- Encloses the belt drive in a dough mixer's head and carries the pivots of the bowl guard.
- Datum: the hook's vertical axis, and the underside of the head's 10 mm floor plate, which lies inside this part.
- A belt runs round the hook's axis at 214.5 mm radius and leads off to the rear.
- Guard pivots: one horizontal axis through both sides, 108 mm behind the datum and 145 mm up. Each has a bush with a 25 mm press-fit shank and a 10 mm thick flange outside, and a 40 mm friction washer inside. They are clamped with 1,200 N.
- Guard arms swing outside, their inner faces 264.5 mm from the mid-plane.
- The shut guard lies on an 8 mm pin each side, 62.7 mm ahead of the datum and 35 mm up.
- A flat back plate closes the head 448 mm behind the datum; a plastic cover sits on top.
- 500 a year, wiped daily.

The belt sets the front: its inside face lies 222 mm ahead of the hook's axis, 7.5 mm clear. The sides stand 248 mm from the mid-plane. That leaves 29.5 mm beside the belt inside, and 6.5 mm between bush flange and guard arm outside.

One strip of 4 mm S235, 175 mm high, is laser-cut and folded six times: front, two slanting corners, two sides and two 40 mm flanges that frame the back plate. This height leaves 10 mm of wall above the friction washer.

Folding and welding errors would put the two pivot holes out of line and make the guard bind. They are therefore drilled and reamed in line once the wall is welded into the frame, at 25 mm, and plugged while it is painted. The pin holes are 8.2 mm, for pins that are welded in.

The model, in FreeCAD:

```python
"""Head wall. The hook's axis is at y = 192 and the floor plate's underside at z = 790; the front faces -y."""

from math import radians, tan

import FreeCAD as App
import Part
from FreeCAD import Vector

WALL = 4
BEND_R = 8
FACE_HALF, FACET_ANGLE = 124, 30
BACK_Y, RETURN = 640, 40  # y of the back's outside face, and the flanges that turn in there
HEAD_HALF, HEAD_FRONT, HEAD_Z, HEAD_TOP = 248, -34, 790, 965
RAIL_D = 8
RAIL_CORNER = (17, 799)
ARM_ANGLE = 17
ARM = App.Placement(Vector(0, *RAIL_CORNER), App.Rotation(Vector(1, 0, 0), ARM_ANGLE))
PIN_D = 8
REST_RUN = 115
REST_AT = ARM.multVec(Vector(0, REST_RUN, -(RAIL_D + PIN_D) / 2))
PIVOT = Vector(0, 300, 935)
BUSH_D = 25


def facet_y(half, front):
    return front + (half - FACE_HALF) * tan(radians(FACET_ANGLE))


def plan(z, half, front, back=BACK_Y):
    """Outline of the head, its corners still sharp."""
    side = [(FACE_HALF, front), (half, facet_y(half, front)), (half, back)]
    points = side + [(-x, y) for x, y in side[::-1]]
    return Part.Face(Part.makePolygon([Vector(x, y, z) for x, y in points + points[:1]]))


def rounded_prism(face, height, radius):
    prism = face.extrude(Vector(0, 0, height))
    upright = [e for e in prism.Edges if abs(e.Vertexes[0].Z - e.Vertexes[-1].Z) > height / 2]
    return prism.makeFillet(radius, upright)


def bent_wall(z0, z1, half, front, back=BACK_Y):
    height = z1 - z0
    outline = plan(z0, half, front, back)
    outer = rounded_prism(outline, height, BEND_R + WALL)
    inner = rounded_prism(outline.makeOffset2D(-WALL, join=2), height, BEND_R)
    opening = Part.makeBox(
        2 * (half - RETURN), 4 * WALL, height, Vector(RETURN - half, back - 2 * WALL, z0)
    )
    return outer.cut(inner).cut(opening)


result = bent_wall(HEAD_Z, HEAD_TOP, HEAD_HALF, HEAD_FRONT)
for d, point in ((BUSH_D, PIVOT), (PIN_D + 0.2, REST_AT)):
    reach = HEAD_HALF + WALL
    bore = Part.makeCylinder(d / 2, 2 * reach, Vector(-reach, point.y, point.z), Vector(1, 0, 0))
    result = result.cut(bore)

Part.show(result)
```
